A vacuum chamber's door has a viewing window that films over while the coater runs. This part covers the window from inside and swings aside when someone wants to look.

Datum: the axis of the turning shaft, seen square to the door. The window is a hexagon 54 across flats with corners rounded at 8 (60 over the corners), its centre 66 straight below the shaft. The shaft turns 62° between stops. Its inner end is 8 across with two flats 6 apart and an M4 thread in the end. The doorway's side walls stand 95 to the left and right of the shaft, and the part swings between them, 5 behind the door's inner face.

It sees high vacuum, warmth and coating, and is taken off for cleaning. Thirty a year.

A round disc covers the hexagon whichever way the last degree of play falls. At 66 across it overlaps the rounded corners by 3. Turned through 62°, its centre moves 2 x 66 x sin 31° = 68, so its edge clears the window by 5. Sideways it then reaches 66 x sin 62° + 33 = 91, inside the 95 to the doorway's wall. A much larger disc would touch there.

An arm 18 wide joins the disc to the shaft. The hole is 8.1 with flats 6.1 apart, so the blade can't slip round, and one screw in the shaft's end holds it.

It carries only its own weight, so 1 mm sheet is enough. Stainless 304 suits the vacuum and can be stripped of its coating again and again. The whole outline, key included, is one laser cut, and tumbling takes off the burr.

CAD program (build123d, mm):

```python
"""Window blade."""

from build123d import *

VIEW_Y = 38
VIEW_KNOB_Y = 104
SPINDLE_D = 8
SPINDLE_FLATS = 6
BLADE_T = 1
CUT, KEEP = Mode.SUBTRACT, Mode.INTERSECT
CENTRE = [(0, 0)]
ON_BASE = (Align.CENTER, Align.CENTER, Align.MIN)


def rod(d, z0, z1, at=CENTRE, on=Plane.XY, mode=Mode.ADD):
    with Locations(*[on.location * Pos(x, y, min(z0, z1)) for x, y in at]):
        Cylinder(d / 2, abs(z1 - z0), align=ON_BASE, mode=mode)


def raised(sketch, z0, z1, on=Plane.XY, mode=Mode.ADD):
    extrude(sketch.moved(on.location * Pos(0, 0, min(z0, z1))), abs(z1 - z0), dir=on.z_dir, mode=mode)


def oblong(w, h, r=0, at=CENTRE):
    with BuildSketch() as sketch:
        with Locations(*at):
            RectangleRounded(w, h, r) if r else Rectangle(w, h)
    return sketch.sketch


def block(x0, x1, y0, y1, z0, z1, r=0, mode=Mode.ADD):
    raised(oblong(abs(x1 - x0), abs(y1 - y0), r, [((x0 + x1) / 2, (y0 + y1) / 2)]), z0, z1, mode=mode)


def keyed_hole(z0, z1, on=Plane.XY):
    with BuildSketch() as hole:
        Circle(SPINDLE_D / 2 + 0.05)
        Rectangle(10, SPINDLE_FLATS + 0.1, mode=KEEP)
    raised(hole.sketch, z0, z1, on, CUT)


def blade_arm(reach):
    """From the spindle toward -y."""
    block(-9, 9, 9, -reach, -BLADE_T, 0, 8)
    keyed_hole(-BLADE_T, 0)


with BuildPart() as blade:
    rod(66, -BLADE_T, 0, [(0, VIEW_Y - VIEW_KNOB_Y)])
    blade_arm(VIEW_KNOB_Y - VIEW_Y)

result = blade.part
```
